A robot's drive motor must turn a gear of 50 teeth, module 1.25, pressure angle 20° and profile shift −0.3, at a reduction of 3.57:1 and 40 mm between centres. Measured from the motor's mounting face, that gear's teeth lie between 11 and 21 mm. The motor shaft is 8 mm across. Its 2 × 2 × 10 mm round-ended key spans the same 11 to 21 mm, stands 0.8 mm out of the shaft and has 0.25 mm edge chamfers. A spacer ends at 10 mm, and a push-on ring holds the part from the other side.

The motor runs at up to 5,300 rpm and stalls at 2.4 N m, in grease under an open hood. The part must slide on and off by hand, and pass a 22 mm hole together with the motor. Four are needed a year.

A 50-tooth mate and 3.57:1 give 14 teeth. At module 1.25 the pitch radii are 31.25 and 8.75 mm, which add up to the 40 mm centres.

Fourteen plain teeth would be undercut. A profile shift of +0.3 prevents that, thickens the roots and balances the mate's −0.3. The tip diameter becomes 20.75 mm, which still passes the 22 mm hole.

The face is 12 mm wide, from 10 to 22 mm, so it covers the mating teeth with 1 mm to spare at each end.

Stall puts 2.4 / 0.00875 = 274 N on the teeth and 600 N on the key. The key bears on 8 × 0.55 mm, or 136 MPa. I use 16MnCr5, hobbed and case-hardened, for wear on so few teeth.

The bore is ground to 8.03 mm so that it slides. The 1 mm deep keyway has 0.5 mm corner radii and leaves 2.5 mm of steel below the tooth roots.

The part in CadQuery (millimetres):

```python
"""Motor pinion. Its end at z = 0 lies against the spacer, 10 mm from the motor's mounting face."""

import math
import cadquery as cq

MODULE_1 = 1.25
PINION_TEETH = 14
SHIFT = 0.3
BACKLASH = 0.1
MOTOR_SHAFT = 8
PINION_W = 12
SLIP_FIT = 0.03
PINION_KEY = (2, 10, 1.2, 1)
ROOT_R = 0.5


def radial(r, angle):
    return r * math.cos(math.radians(angle)), r * math.sin(math.radians(angle))


def gear_section(module, teeth, shift):
    """Involute teeth of 20 degrees, one of them centred on +x."""
    r, pressure = module * teeth / 2, math.radians(20)
    base, root, tip = r * math.cos(pressure), r - module * (1.25 - shift), r + module * (1 + shift)
    thickness, start = module * (math.pi / 2 + 2 * shift * math.tan(pressure)) - BACKLASH, max(base, root)
    radii = [start + (tip - start) * (k / 5) ** 1.5 for k in range(6)]
    halves = [math.degrees(thickness / 2 / r + math.tan(pressure) - pressure - math.tan(a) + a) for a in (math.acos(base / radius) for radius in radii)]
    section = cq.Workplane("XY").moveTo(*radial(root, -halves[0]))
    for at in (k * 360 / teeth for k in range(teeth)):
        rising = [radial(radius, at - half) for radius, half in zip(radii, halves)]
        falling = [radial(radius, at + half) for radius, half in zip(radii, halves)][::-1]
        if start > root:
            section = section.lineTo(*rising[0])
        section = (
            section.spline(rising[1:], includeCurrent=True)
            .threePointArc(radial(tip, at), falling[0])
            .spline(falling[1:], includeCurrent=True)
        )
        if start > root:
            section = section.lineTo(*radial(root, at + halves[0]))
        section = section.threePointArc(radial(root, at + 180 / teeth), radial(root, at + 360 / teeth - halves[0]))
    return section.close()


def keyed_bore(d, key, width):
    keyway = (
        cq.Workplane("XY")
        .box(d / 2 + key[3], key[0], width, centered=(False, True, False))
        .edges("|Z and >X")
        .fillet(ROOT_R)
    )
    return cq.Workplane("XY").circle(d / 2).extrude(width).union(keyway)


def gear(module, teeth, shift, width, bore, key):
    """Teeth from z = 0 up."""
    return gear_section(module, teeth, shift).extrude(width).cut(keyed_bore(bore, key, width))


MOTOR_PINION = (MODULE_1, PINION_TEETH, SHIFT, PINION_W, MOTOR_SHAFT + SLIP_FIT, PINION_KEY)

result = gear(*MOTOR_PINION)
```
